- Removable cover for the output housing on the left wall of an RF box. It closes front, top and left side.
- Datum: x from the box's centre, y from its front, z from its underside (mm).
- The housing's tray offers faces at y 111.5 (front), z 135.5 (top) and x -176.5 (left). It reaches down to z 69 and rearward to y 257, and its inner wall is at x -112.
- M3 threads in the tray: top (x -158, y 249.5); front (x -166, z 76.5); left z 80, y 164, 204 and 244.
- A fixed 40 mm tube runs along y through the front, axis x -143, z 107. The cover must go on and off sideways with the tube in place. The tube's flange sits on an earthed plate across the housing at y 150; the live parts are inside the tube and behind that plate.
- It carries an 8 mm pushrod with an M3 thread, axis y 244, z 127, which works an interlock switch.
- Handled at each service; indoor air. 200 a year.

The tube decides the shape. A closed hole would trap the cover, so the front has a slot 43 mm high that runs in from the right edge and ends in a half circle on the tube's axis. That leaves 1.5 mm above, below and to the left of the tube. To its right the slot stays open, 12 mm from the tube to the cover's edge and more above and below, so a finger can get in. It meets only earthed metal there, because the plate at y 150 closes off the live parts.

The cover is 1.5 mm 5052 sheet, laser cut, with two bends. Front and left side both hang from the top and meet at the corner with a 0.5 mm gap, so no weld is needed. It carries only itself and the pushrod, so the thinner sheet is enough.

Five screws hold it. The three in the left side and the one in the front have 4 mm holes for M3, because their height depends on bends in both cover and tray. A 3.4 mm hole would give an M3 screw only 0.2 mm each way there, against 0.5 mm in these. The top one is 3.4 mm. The pushrod's screw also has a 4 mm hole, so the rod can be centred before it is tightened.

CAD program (FreeCAD, mm):

```python
"""Side cover."""

import math

import FreeCAD as App
import Part
from FreeCAD import Vector

WIDTH = 220
SHEET, THIN = 2, 1.5  # the inside radius of every bend is one thickness
GAP = 0.5  # between flanges that meet at a corner
SIDE = WIDTH / 2
FLANGE_HOLE = 11
M3_CLEAR = 3.4
SEAM_HOLE = 4  # oversize: the cover's screws cross three bends
POD_X, POD_Y, POD_Z = -178, (110, 257), (69, 137)
OUTPUT, OUTPUT_SLOT = (-143, 107), 43
POD_TOP_SCREW, POD_FRONT_SCREW = (-158, 249.5), (-166, 76.5)
SKIRT_SCREWS = [(y, POD_Z[0] + FLANGE_HOLE) for y in (164, 204, 244)]
STRIKER_AT = (244, 127)


def folded(corners, span, thick):
    """Sheet folded square round the middle one of three outside corners, over a span along the bend."""
    start, corner, end = corners
    along = (start - corner).normalize()
    down = (end - corner).normalize()
    radius = 2 * thick
    centre = corner + (along + down) * radius
    middle = (along + down) * (1 / math.sqrt(2))

    outer = [start, centre - down * radius, centre - along * radius, end]
    inner = [start + down * thick, centre - down * thick, centre - along * thick, end + along * thick]
    edges = [
        Part.makeLine(outer[0], outer[1]),
        Part.Arc(outer[1], centre - middle * radius, outer[2]).toShape(),
        Part.makeLine(outer[2], outer[3]),
        Part.makeLine(outer[3], inner[3]),
        Part.makeLine(inner[3], inner[2]),
        Part.Arc(inner[2], centre - middle * thick, inner[1]).toShape(),
        Part.makeLine(inner[1], inner[0]),
        Part.makeLine(inner[0], outer[0]),
    ]
    return Part.Face(Part.Wire(edges)).extrude(span)


def punches(centres, normal, diameter, reach=SHEET):
    """Round holes through a sheet that has one face at the centres."""
    return [Part.makeCylinder(diameter / 2, 2 * reach, centre - normal * reach, normal) for centre in centres]


(front, rear), (low, high), bend = POD_Y, POD_Z, 2 * THIN
edge = -SIDE - SHEET / 2  # it lies on the tray's wall

x = POD_X + bend + GAP
front_fold = folded(
    [Vector(x, rear, high), Vector(x, front, high), Vector(x, front, low)],
    Vector(edge - x, 0, 0),
    THIN,
)
y = front + bend + GAP
side_fold = folded(
    [Vector(OUTPUT[0], y, high), Vector(POD_X, y, high), Vector(POD_X, y, low)],
    Vector(0, rear - 13 - y, 0),
    THIN,
)

skirt = high - bend - 1 - low
# front and side meet at the corner
front_skirt = Part.makeBox(bend + GAP, THIN, skirt, Vector(POD_X, front, low))
side_skirt = Part.makeBox(THIN, rear - front - THIN - GAP, skirt, Vector(POD_X, front + THIN + GAP, low))
cover = front_fold.multiFuse([side_fold, front_skirt, side_skirt]).removeSplitter()

# slips sideways over the chamber's feed tube
slot_x, slot_z = OUTPUT
radius = OUTPUT_SLOT / 2
top = Vector(slot_x, front, slot_z + radius)
bottom = Vector(slot_x, front, slot_z - radius)
top_end = Vector(edge + 1, front, slot_z + radius)
bottom_end = Vector(edge + 1, front, slot_z - radius)
slot = Part.Wire([
    Part.Arc(top, Vector(slot_x - radius, front, slot_z), bottom).toShape(),
    Part.makeLine(bottom, bottom_end),
    Part.makeLine(bottom_end, top_end),
    Part.makeLine(top_end, top),
])
cover = cover.cut(Part.Face(slot).extrude(Vector(0, THIN, 0)))

holes = punches([Vector(*POD_TOP_SCREW, high)], Vector(0, 0, 1), M3_CLEAR)
holes += punches([Vector(POD_FRONT_SCREW[0], front, POD_FRONT_SCREW[1])], Vector(0, 1, 0), SEAM_HOLE)
holes += punches([Vector(POD_X, *at) for at in [*SKIRT_SCREWS, STRIKER_AT]], Vector(1, 0, 0), SEAM_HOLE)
cover = cover.cut(holes)

result = cover.removeSplitter()
Part.show(result)
```
